Fixed inside an air gripper's wall, this piston feeds and seals a cylinder sliding over it; at 8 bar, air presses it to the wall with up to 509 N. From the M5 port's axis and the wall face, the bore is 30 mm wide, its top 12.1 mm up with 7 mm corners; 3.4 mm below the axis its sides turn in at 45 degrees to a point, with radii of 15 mm there and 10.5 mm at the point. The bore's end comes within 14.9 mm of the wall and its straight part retreats to 11.6 mm; the wall has M3 screw holes 9.5 mm above and below the port, and two open-topped slots 3 mm wide and deep at ±5 mm, with flat floors 7.03 mm above the axis, down which the sealed piston slides. The pocket is 32.7 mm wide down to 5 mm below the axis, and from there 29.4 mm wide with 3.1 mm corners; 2,000 pistons are needed yearly.

Air holds the piston against its wall, so light 6061-T6 is strong enough; it is milled and anodised. The outline follows the bore with 0.2 mm of clearance, leaving contact to the seal.

Its length of 14.7 mm stops 0.2 mm short of the bore's end. The seal groove starts 11.6 mm from the wall, where the bore's straight part still covers it at full travel. With 1.55 mm of room, a 1.8 mm O-ring is squeezed by 14%.

A 3 mm passage carries the air. Around it, a dovetailed gland with an 8.7 mm mouth keeps a 9 mm port seal in place while the piston slides down the wall. Two 2.94 mm pilots run in the wall slots and set height and angle. The M3 threads are 6.5 mm deep. The seat is 20 mm wide, and the face beside it is cut back 0.4 mm to clear the pocket's round corners.

CAD program (build123d, mm):

```python
"""Piston.

The origin is on the port's axis at the wall face, with Y up and Z into the wall. AXIS_Z, PILOT_Z, BORE_TOP and
BORE_KNEE are heights from the top of the gripper's body, 13.5 mm above that axis.
"""

import math
from build123d import *

M3, M4, M5 = 3, 4, 5
PITCH = {M3: 0.5, M4: 0.7, M5: 0.8}
EDGE = 0.3  # chamfer on edges and lead-ins
DRILL_POINT = 140
AXIS_Z = -13.5  # M5 air ports and pistons
PISTON_SCREW_PITCH = 19
PILOT_W, PILOT_X, PILOT_Z, PILOT_H, PILOT_PLAY = 3, 5, -5, 1.4, 0.06  # two slots in each wall locate a piston
PILOT_D = PILOT_W - PILOT_PLAY
BORE_W, BORE_TOP, BORE_KNEE = 30, -1.4, -16.9  # oval; from the knee it narrows at 45 degrees, which leaves the cylinder room for a stroke stop and a magnet
BORE_TOP_R, BORE_KNEE_R, BORE_FOOT_R = 7, 15, 10.5
PISTON_L, PISTON_GAP, PISTON_LAND, PASSAGE_D = 14.7, 0.2, 0.8, 3
SEAT_W, SEAT_RELIEF = 20, 0.4  # beside its seat a piston clears the pocket's round corners
SEAL_GROOVE_W, SEAL_ROOM = 2.3, 1.55  # from the groove's root to the bore: 14% squeeze
GLAND_D, GLAND_DEPTH, GLAND_ANGLE = 8.7, 1.15, 76  # dovetailed: the port seal snaps in and stays
PISTON_THREAD_DEPTH, PISTON_DRILL_DEPTH = 6.5, 8
SEAL_AT = PISTON_L - PISTON_LAND - SEAL_GROOVE_W / 2
GLAND_FLOOR_D = GLAND_D + 2 * GLAND_DEPTH / math.tan(math.radians(GLAND_ANGLE))


def rounded(corners, inset=0):
    """The face within corners (x, y, radius), or at a distance inside them."""
    with BuildSketch() as face:
        Polygon(*[(x, y) for x, y, _ in corners], align=None)
        for x, y, radius in corners:
            if radius:
                fillet(face.vertices().sort_by_distance((x, y, 0))[0], radius)
        if inset:
            offset(amount=-inset)
    return face.sketch


def drilled(d, depth, finished_d, finished_depth, mouth=0):
    """The room of a blind hole from z = 0 down: drill point, thread or reamed length, chamfered mouth."""
    top = finished_d / 2
    point = d / 2 / math.tan(math.radians(DRILL_POINT / 2))
    rim = [(top + mouth, 0), (top, -mouth)] if mouth else [(top, 0)]
    with BuildPart() as hole:
        with BuildSketch(Plane.XZ):
            Polygon((0, 0), *rim, (top, -finished_depth), (d / 2, -finished_depth), (d / 2, -depth), (0, -depth - point), align=None)
        revolve(axis=Axis.Z)
    return hole.part


def bore_corners():
    """The oval bore about the air port's axis, its wide side toward the jaws."""
    x, top, knee = BORE_W / 2, BORE_TOP - AXIS_Z, BORE_KNEE - AXIS_Z
    return [(x, top, BORE_TOP_R), (-x, top, BORE_TOP_R), (-x, knee, BORE_KNEE_R), (0, knee - x, BORE_FOOT_R), (x, knee, BORE_KNEE_R)]


screw_hole = drilled(M3 - PITCH[M3], PISTON_DRILL_DEPTH, M3, PISTON_THREAD_DEPTH)
outline, root = rounded(bore_corners(), PISTON_GAP), rounded(bore_corners(), SEAL_ROOM)
with BuildPart() as piston:
    # The face that seats on the wall is z = 0
    extrude(outline, amount=-PISTON_L)
    chamfer(piston.edges().filter_by(Plane.XY), EDGE)
    with BuildSketch():
        Circle(BORE_W)
        Rectangle(SEAT_W, 2 * BORE_W, mode=Mode.SUBTRACT)
    extrude(amount=-SEAT_RELIEF, mode=Mode.SUBTRACT)
    with BuildSketch(Plane.XY.offset(-SEAL_AT)):
        Circle(BORE_W)
        add(root, mode=Mode.SUBTRACT)
    extrude(amount=SEAL_GROOVE_W / 2, both=True, mode=Mode.SUBTRACT)

    # Air passage with the gland of the port seal, and two threads
    Hole(PASSAGE_D / 2)
    Cone(GLAND_FLOOR_D / 2, GLAND_D / 2, GLAND_DEPTH, align=(Align.CENTER, Align.CENTER, Align.MAX), mode=Mode.SUBTRACT)
    with GridLocations(0, PISTON_SCREW_PITCH, 1, 2):
        add(screw_hole, mode=Mode.SUBTRACT)

    # Two pilots
    with BuildSketch():
        with Locations((PILOT_X, PILOT_Z - AXIS_Z), (-PILOT_X, PILOT_Z - AXIS_Z)):
            Circle(PILOT_D / 2)
    extrude(amount=PILOT_H)
    chamfer(piston.edges().group_by(Axis.Z)[-1], EDGE)

result = piston.part
```
